- Spaces twelve magnets on a steel disc while their glue sets, and holds them if the glue should fail.
- Two per generator, 4,000 a year.
- Magnets: 8 mm thick, 40 long from radius 48 to 88, tapering from 42 wide outside to 22 inside, corners rounded 1.5, every 30°, poles alternating.
- The disc beneath: 180 across, with six M4 screws on an 87 circle, the first 9° from a magnet's middle. The same screws hold this part; their heads are 4 mm high.
- The case wall is at 193 diameter. A fixed hub, 74 across, stands inside.
- The fixed winding passes 1.25 mm above the magnets' faces.
- Up to 720 rpm, when each 77 g magnet pulls outward with about 31 N.

Steel between alternating poles would short their field, so the cage is aluminium. Sheet of 2 mm is enough: it grips each magnet at its foot, and the screw heads on it end 6 mm above the disc, 2 mm below the magnets' faces.

Each of the twelve windows follows the magnet's outline with 0.2 mm of play, close enough to place it and wide enough for glue and plating. Between magnets the webs are 3.2 mm wide at the inner end and 4.6 at the outer.

The outside is 186 mm, larger than the disc, to leave a band beyond the windows, 4.8 mm wide at their middle and 2.7 at their corners. If the glue lets go, 31 N bends that band at about 45 MPa by the corners. It still clears the case wall by 3.5 mm. The 78 mm bore clears the hub and leaves metal round the 4.5 mm screw holes. The laser engraves and cuts all of it in one setting; tumbling takes off the burr.

An L on one face shows the cage's way up. The two rings face each other across the winding, with magnets and screws in line, so the upper cage turns the opposite face to its disc. Laid wrong, a cage still screws on, but its magnets stand at least 30 - 2 x 9 = 12° from those across. With six pole pairs that is 72° of the wave, and the winding loses a fifth of its voltage or more (cos 36° = 0.81). So the L, 3 mm high and engraved 0.2 deep, stands on the program's upper face, midway between two screw holes. In the lower ring it faces the winding and shows; in the upper ring it faces the disc and is hidden.

CAD program (CadQuery, mm):

```python
"""Magnet cage. Spaces the magnets while their glue sets, and keeps them from being flung out."""

import cadquery as cq

POLES = 12
MAGNET_IN = 48
MAGNET_OUT = 88
MAGNET_NARROW = 22
MAGNET_WIDE = 42
DISC_SCREWS = dict(radius=43.5, count=6, first=9, d=4)  # first: the angle of the first bolt; d is the bolt's
CAGE_D, CAGE_T, CAGE_BORE, CAGE_PLAY = 186, 2, 78, 0.2
LETTER_H, LETTER_W, LETTER_LINE, LETTER_DEPTH = 3, 2, 0.5, 0.2  # an engraved L: it shows in the lower ring, and faces the disc in the upper
CLEARANCE = {4: 4.5, 5: 5.5, 6: 6.6, 8: 9, 12: 13.5}  # ISO 273


def magnet_window():
    """The magnet's outline with play all round, as thick as the cage."""
    length = MAGNET_OUT - MAGNET_IN
    return (
        cq.Workplane("XY")
        .workplane(offset=-CAGE_T / 2)
        .polyline([(0, -MAGNET_NARROW / 2), (length, -MAGNET_WIDE / 2), (length, MAGNET_WIDE / 2), (0, MAGNET_NARROW / 2)])
        .close()
        .offset2D(CAGE_PLAY, "intersection")
        .extrude(CAGE_T)
        .edges("|Z")
        .fillet(1.5 + CAGE_PLAY)
    )


window = magnet_window().val()
windows = (
    cq.Workplane("XY")
    .polarArray(MAGNET_IN, 0, 360, POLES)
    .eachpoint(lambda loc: window.moved(loc))
)

cage = (
    cq.Workplane("XY")
    .workplane(offset=-CAGE_T / 2)
    .circle(CAGE_D / 2)
    .circle(CAGE_BORE / 2)
    .extrude(CAGE_T)
    .cut(windows)
    .faces(">Z")
    .workplane(origin=(0, 0, 0))
    .polarArray(DISC_SCREWS["radius"], DISC_SCREWS["first"], 360, DISC_SCREWS["count"])
    .hole(CLEARANCE[DISC_SCREWS["d"]])
    .transformed(rotate=(0, 0, DISC_SCREWS["first"] + 180 / DISC_SCREWS["count"] - 90))  # the L stands midway between two screws
    .center(-LETTER_W / 2, DISC_SCREWS["radius"] - LETTER_H / 2)
    .polyline([(0, 0), (LETTER_W, 0), (LETTER_W, LETTER_LINE), (LETTER_LINE, LETTER_LINE), (LETTER_LINE, LETTER_H), (0, LETTER_H)])
    .close()
    .cutBlind(-LETTER_DEPTH)
)

result = cage
```
